Each end of a fixed gear pin in a small servo sits in a bush of this kind, set in a glass-filled nylon housing.
- Pin: hardened steel, 2.0 mm m6, slid in by hand from the gear side.
- Housing holes: 3.175 mm across. One goes through a 1.5 mm floor, the other is a pocket 1.6 mm deep. Each has a 0.25 mm lead-in at its mouth, on the gear side.
- A gear runs against the bush's exposed face. At one end the gear has a recess 5.6 mm across and 0.55 mm deep round it and round the housing's boss, which is 5.0 mm across and 0.5 mm high, and its running face must be carried 0.3 mm off the housing.
- Side load up to about 60 N at stall.
- Grease, vibration, -10 to 60 °C.
- 40,000 a year, two in each servo.

A bare pin in nylon would press on 2 mm of width; a 3.2 seat, which bears on 1.5 - 0.25 - 0.15 = 1.1 mm between the hole's lead-in and its own chamfer, spreads 60 N to 60 / (3.2 x 1.1) = 17 MPa. I turn the bush from brass C360, which also gives the gear a smooth thrust face.

The seat is 3.2 across, 0.025 tight in its hole, and 1.5 long, so it ends flush with the floor and short of the pocket's end. A 0.15 chamfer starts it. Nylon creeps, and 0.025 alone would slacken with heat and vibration, so the seat has a light straight knurl: 20 ridges, 1.0 long and 3.25 over their tips, which bite (3.25 - 3.175) / 2 = 0.0375 into the hole's wall. They start 0.25 from the flange, past the hole's lead-in, and leave 0.1 of plain seat before the chamfer. The knurl is rolled before the bore is reamed, so that the bore keeps its size. The flange, 4.2 x 0.3, stops the press at the right depth, sets the gear's height and leaves the gear's 5.6 recess free to turn round it.

The bore is 2.01, a close slip fit on the pin. Its 0.25 lead-in is on the flange side, where the pin enters.

CAD program (CadQuery, mm):

```python
"""Centre bush."""

import cadquery as cq

BORE_LEAD_IN = 0.25
CENTRE_PIN_D = 2.0
PIN_SLIP = 0.01
CENTRE_BUSH = (CENTRE_PIN_D + PIN_SLIP, 3.2, 4.2)  # bore, seat, flange
BUSH_L, BUSH_FLANGE, BUSH_CHAMFER = 1.5, 0.3, 0.15
KNURL_D, KNURL_L, RIDGES, RIDGE_R = 3.25, 1.0, 20, 0.1  # light straight knurl on the seat; each ridge is the corner of a square bar sunk in it

bore, seat, flange = CENTRE_BUSH

# the knurl starts past the lead-in of the housing's hole, which is as deep as the bore's
knurl = (
    cq.Workplane("XY", origin=(0, 0, BORE_LEAD_IN))
    .polarArray(KNURL_D / 2 - RIDGE_R, 0, 360, RIDGES)
    .polygon(4, 2 * RIDGE_R)
    .extrude(KNURL_L)
)

result = (
    cq.Workplane("XY")
    .circle(seat / 2)
    .extrude(BUSH_L)
    .faces(">Z")
    .edges()
    .chamfer(BUSH_CHAMFER)
    .union(knurl)
    .union(cq.Workplane("XY").circle(flange / 2).extrude(-BUSH_FLANGE))
    .faces("<Z")
    .workplane(origin=(0, 0, -BUSH_FLANGE))
    .hole(bore)
    .faces("<Z")
    .edges(cq.selectors.RadiusNthSelector(0))
    .chamfer(BORE_LEAD_IN)
)
```
